A hook's locking lever must return by itself whenever the palm lets go. Design the spring that does it; one per hook, 30,000 a year.

Datum: the lever's pivot, y up along the lever at rest, x towards the palm.

- The lever is a channel, 20.4 mm wide inside, with its web's inner face at x 7.7. On the mouth side its walls step inward from 7.2 mm off the pivot.
- It turns on a 6.42 mm pin through a shank 10 mm thick.
- The shank's back edge offers a seat at (0.7, -20.8).
- Pressing turns the lever 14° and brings its web to 2 mm from that seat.
- Moment on the lever: at least 250 N mm at rest, at most 500 N mm pressed.
- It must push evenly on both sides and go in with the lever, before the pin.
- Rain, dust, -30 to 60 °C.

The free space is a ring round the pin on each side of the shank, 5.2 mm wide, so a double torsion spring fits. It has two coils of about 2.5 turns, joined by a bridge that lies across the shank's back edge, while two tips press on the lever's web.

The wire is 1.3 mm 301 stainless spring steel, shaped on a CNC wire former and stress relieved. Coils and legs together give about 9.7 N mm per degree. Wound up 30° at rest, that is 290 N mm; at 44°, with the lever pressed, 430 N mm. Each coil then sees 215 / 0.216 mm³ ≈ 1,000 MPa in bending.

The coils are 9.3 mm inside, so they never grip the 6.42 mm pin as they wind up, though one side of each leans on it. They stand 0.2 mm off the shank and 0.25 mm off the lever's walls. The tips end at y -15, short of the bridge at -20.8, so the wires never meet. The bridge is one wire thick and fits in the 2 mm left under the pressed web.

The part in CadQuery (millimetres):

```python
"""Lever spring, drawn as fitted with the lever at rest, so already wound up 30°. Form it with the tips 30° further from the bridge, towards the palm."""

from math import acos, atan2, cos, degrees, hypot, radians, sin
import cadquery as cq


def turned(origin, angle, x, y):
    a = radians(angle)
    return origin[0] + x * cos(a) - y * sin(a), origin[1] + x * sin(a) + y * cos(a)


LEVER_SPRING = dict(wire=1.3, radius=5.3, turns=2, tip=(7.05, -15), coil=(5.85, 9.3), bridge=(1.37, -20.8), preload=30)
BRIDGE_R, PITCH_IN = 1.6, 3  # a coil takes up its pitch over these degrees


def winding(radius, turns, tip, bridge):
    """Where the tip's leg meets the coil, and how far the wire is wound from there to the bridge's leg, in degrees."""
    start = degrees(atan2(tip[1], tip[0]) + acos(radius / hypot(*tip)))
    end = degrees(atan2(bridge[1], bridge[0]) - acos(radius / hypot(*bridge)))
    return start, (end - start) % 360 + 360 * turns


def torsion_spring(wire, radius, turns, tip, coil, bridge, **_):
    """A double torsion spring: the tips press on the web, the coils sit loosely on the pin, the bridge lies across the shank's edge."""
    start, wound = winding(radius, turns, tip, bridge)
    steps = 2 * round(wound / 60)
    angles = [0, *(PITCH_IN + (wound - 2 * PITCH_IN) * k / steps for k in range(steps + 1)), wound]
    coils = [
        cq.Vector(
            *turned((0, 0), start + a, radius, 0),
            coil[0] + (coil[1] - coil[0]) * min(max((a - PITCH_IN / 2) / (wound - PITCH_IN), 0), 1),
        )
        for a in angles
    ]

    # one half of the wire: tip, coil, leg and rounded corner, up to the middle of the bridge
    edges = [cq.Edge.makeLine(cq.Vector(*tip, coil[0]), coils[0])]
    for point in coils[1:]:
        last = edges[-1]
        edges.append(cq.Edge.makeTangentArc(last.endPoint(), last.tangentAt(1), point))
    corner = cq.Vector(*bridge, coil[1])
    leg = (corner - coils[-1]).normalized()
    bend_start = corner - leg * BRIDGE_R
    bend_end = corner - cq.Vector(0, 0, BRIDGE_R)
    edges += [
        cq.Edge.makeLine(coils[-1], bend_start),
        cq.Edge.makeTangentArc(bend_start, leg, bend_end),
        cq.Edge.makeLine(bend_end, cq.Vector(*bridge, 0)),
    ]
    path = cq.Wire.assembleEdges(edges + [e.mirror("XY") for e in reversed(edges)])

    section = cq.Plane(origin=edges[0].startPoint(), normal=edges[0].tangentAt(0))
    return cq.Workplane(section).circle(wire / 2).sweep(path, transition="transformed", clean=False)


result = torsion_spring(**LEVER_SPRING)
```
